Background: on a pallet stacker, two lift chains are anchored to a bar that joins the mast's fixed posts. A crane also lifts the empty truck by an eye on this bar. Datum: the posts' rear faces, the truck's centre plane, and the bar's top at 1,795 mm.

Requirements:
- Weld to both posts, whose rear faces span 305 to 350 mm from the centre.
- Take two M16 chain anchors with nuts above and below, 200 mm either side of the centre and 23 mm behind the posts. Each pulls up with as much as 11 kN.
- Carry the welded eye at the centre, 5 to 25 mm behind the posts: 8.6 kN upward, never together with the chains.
- Hold a limit switch on two M5 screws at 253 and 283 mm to the right, 44 mm back, and a cable clip on one M5 at 240 mm to the left, 59.5 mm back.
- Take an M8 × 12 button screw in the rear face at 257 mm either side of the centre, 22 mm below the top.
- A moving tie passes 5 mm ahead of the posts' rear faces.
- 300 a year.

The chains pull 127 mm inboard of the posts' middles, so the bar bends with 11 kN × 127 mm = 1.4 kN m. At an anchor hole, 55.5 mm of its 73 mm width is left. With 50 mm of thickness that is 23,100 mm³ and 60 MPa. The crane's pull at the centre gives 46 MPa on the full section.

A single plate of S355 does this without any box or stiffener. At 50 mm thick it is plasma-cut, then drilled and tapped.

The anchor holes are 17.5 mm, so the anchors can be lined up with their chains. The front edge is straight and ends at the posts' rear faces, which keeps the moving tie's 5 mm. The switch and the clip screw into blind M5 holes in the top. Two M8 holes enter the rear face. The plain 8 mm holes in the bar's ends, 12 mm deep, take nothing and can be left out.

CAD program (OpenSCAD, mm):

```openscad
/* Crossbar. x runs to the right from the truck's centre, y forward with the posts' rear faces at -140, and z up from the bar's underside. */

$fn = 96;

SIDES = [1, -1];  // right, then left
BULK_Y = -140;
BAR_T = 50;
BAR_Y = -213;
BAR_X = 352;
BAR_SCREW_X = 257;
BAR_SCREW_Z = 28;
CHAIN_X = 200;
SHEAVE_Y = -113;
CHAIN_R = 50;
LIMIT_X = 268;
LIMIT_Y = -184;
CLIP_AT = [-240, -188];
P_CLIP_HX = 11.5;
PITCH = [[5, 0.8], [8, 1.25]];
CLEAR_16 = 17.5;
BAR_STEP_X = 17;
BAR_STEP_Y = 28;
BAR_R = 24;

// Rotations that point z forward and down
FORE = [-90, 0, 0];
DOWN = [180, 0, 0];

eps = 0.01;

function tap_drill(d) = round((d - lookup(d, PITCH) + 0.001) * 10) / 10;

module bar_outline() {
    x = BAR_X - BAR_STEP_X;
    y = BAR_Y + BAR_STEP_Y;
    hull() {
        for (s = SIDES)
            translate([s * (x - BAR_R), BAR_Y + BAR_R])
                circle(BAR_R);
        translate([-x, y])
            square([2 * x, BULK_Y - y]);
    }
    translate([-BAR_X, y])
        square([2 * BAR_X, BULK_Y - y]);
}

module holes(d, at, t) {
    for (p = at)
        translate([p[0], p[1], -eps])
            cylinder(d = d, h = t + 2 * eps);
}

module bore(d, depth, point, way) {
    translate(point)
        rotate(way)
            translate([0, 0, -eps])
                cylinder(d = d, h = depth + eps);
}

// A tapped hole, with the tap drill's hole three pitches deeper.
module blind_thread(d, depth, point, way) {
    bore(d, depth, point, way);
    bore(tap_drill(d), depth + 3 * lookup(d, PITCH), point, way);
}

LIMIT_SCREWS = [for (s = SIDES) [LIMIT_X + s * 15, LIMIT_Y]];

module bar() {
    difference() {
        linear_extrude(BAR_T)
            bar_outline();
        holes(CLEAR_16, [for (s = SIDES) [s * CHAIN_X, SHEAVE_Y - CHAIN_R]], BAR_T);
        for (s = SIDES) {
            blind_thread(8, 16, [s * BAR_SCREW_X, BAR_Y, BAR_SCREW_Z], FORE);
            bore(8, 12, [s * BAR_X, BULK_Y - 12, 24], [0, -s * 90, 0]);
        }
        for (p = concat(LIMIT_SCREWS, [[CLIP_AT[0], CLIP_AT[1] - P_CLIP_HX]]))
            blind_thread(5, 10, [p[0], p[1], BAR_T], DOWN);
    }
}

bar();
```
